This panel closes the left side of an electric truck and lets charging gas and inverter heat out. One mechanic must be able to lift it off, so it may weigh 20 kg at most; 60 a year are needed. With distances from the truck's rear face and heights from the floor, it starts where a corner post ends, at 293, and runs forward to about 1,820. A sill fills heights 50 to 170 from 364 onward, and a foot bracket up to 88 high stands between 316 and 364. Two M8 threads in a rail lie at 526 and 1,266, both at height 884. A stop button, sounder and lamp need 22.3 mm holes at (1,150, 1,110), (947, 1,110) and (1,270, 1,095). The battery stands between 855 and 1,377, its top at 800; a shelf at 910 closes its bay, whose front wall has slots up to 903. The inverters lie behind 830: the servo inverter under a driver's foot well, whose floor is at 635 and ends 55 short of this panel, and the traction and pump inverters beyond the well's inner wall, at heights 745 to 935. At least 350 cm² must be open.

Weight and air decide this part. It is S235 sheet only 1.9 thick, laser-cut flat, and comes to about 18 kg.

- **Air:** two groups of eight slots, each slot 10 high, lie between heights 685 and 835. The 300 long group spans the battery's top edge, where gas leaves the cells; what rises on to the shelf goes out by the slots in the front wall. The 220 long group opens into the foot well, and takes only the servo inverter's heat, which rises through the gap beside the well's floor. Together they open 413 cm².
- **Miss:** this panel doesn't vent the traction and pump inverters. Their heat gathers under the seat deck, beyond the well, where the rear cover's eight 22 mm holes open just 30 cm². No slot in this panel can reach that space, so the designer of the truck's right side panel is asked for four slots there, 440 long and 10 high, from 370 to 810 and between heights 925 and 995. They open 175 cm², and fit between the rail's top at 910 and the deck's underside at 1,010. Until the right side panel has them, the miss stands, and the panels must not be made. The left panel, modelled below, needs no change for them.
- **Outline:** the rear edge leaves 1 mm to the post. The lower edge steps over the foot bracket with 8 mm to spare, then runs along the top of the sill. Ahead of 1,403 only a low tail remains, from 170 to 300.
- **Fixing:** two 9 mm holes take the M8 screws, and three 22.3 mm holes take the button, sounder and lamp.

The slots are plain cuts, not pressed louvres, so the panel needs no tool. It must not be relied on to keep out a water jet.

CAD program (CadQuery, mm):

```python
"""Vented panel."""

import cadquery as cq

T2 = 1.9
T38 = 38.1
CLEAR = {3: 3.2, 5: 5.5, 6: 6.6, 8: 9, 10: 11, 12: 13.5, 14: 15.5, 16: 17.5, 20: 22}
PANEL_HOLE = 22.3  # IEC 60947-5-1 mounting hole
GROUND = 50
SEAM_Y, PANEL_END, PANEL_TOP, TAIL_END, TAIL_TOP = 293, 1403, 1247, 1817, 300
SILL_Y, SILL_TOP = 364, 170
STABILISER_LUG = 48
STABILISER_TOP = GROUND + T38
WAIST_Z = 910
GAUGE = 26
WAIST_HOLES = (526, 930, 1266)
PANEL_SCREWS = [(y, WAIST_Z - GAUGE) for y in WAIST_HOLES[::2]]
LOUVRES, LOUVRE_Z, LOUVRE_PITCH, LOUVRE_ROWS, SLOT = [(590, 220), (1100, 300)], 760, 20, 8, 10  # middle and length, in the left panel
STOP_AT, SOUNDER_AT, LAMP_AT = (1150, 1110), (947, 1110), (1270, 1095)

panel = (
    cq.Workplane("YZ")
    .polyline([
        (SEAM_Y + 1, GROUND),
        (SILL_Y - STABILISER_LUG - 8, GROUND),
        (SILL_Y - STABILISER_LUG - 8, STABILISER_TOP + 8),
        (SILL_Y - 1, STABILISER_TOP + 8),
        (SILL_Y - 1, SILL_TOP),
        (TAIL_END, SILL_TOP),
        (TAIL_END, TAIL_TOP),
        (PANEL_END, TAIL_TOP),
        (PANEL_END, PANEL_TOP),
        (SEAM_Y + 1, PANEL_TOP),
    ])
    .close()
    .extrude(T2)
)

# rounded corners: y, z, radius
for y, z, r in [
    (SILL_Y - STABILISER_LUG - 8, STABILISER_TOP + 8, 5),
    (TAIL_END, TAIL_TOP, 5),
    (PANEL_END, TAIL_TOP, 20),
    (PANEL_END, PANEL_TOP, 140),
]:
    panel = panel.edges("|X").edges(cq.selectors.NearestToPointSelector((T2 / 2, y, z))).fillet(r)

for d, spots in [(CLEAR[8], PANEL_SCREWS), (PANEL_HOLE, [STOP_AT, SOUNDER_AT, LAMP_AT])]:
    panel = panel.cut(cq.Workplane("YZ").pushPoints(spots).circle(d / 2).extrude(T2))

for y, length in LOUVRES:
    panel = panel.cut(
        cq.Workplane("YZ", origin=(0, y, LOUVRE_Z))
        .rarray(1, LOUVRE_PITCH, 1, LOUVRE_ROWS)
        .slot2D(length, SLOT)
        .extrude(T2)
    )

result = panel
```
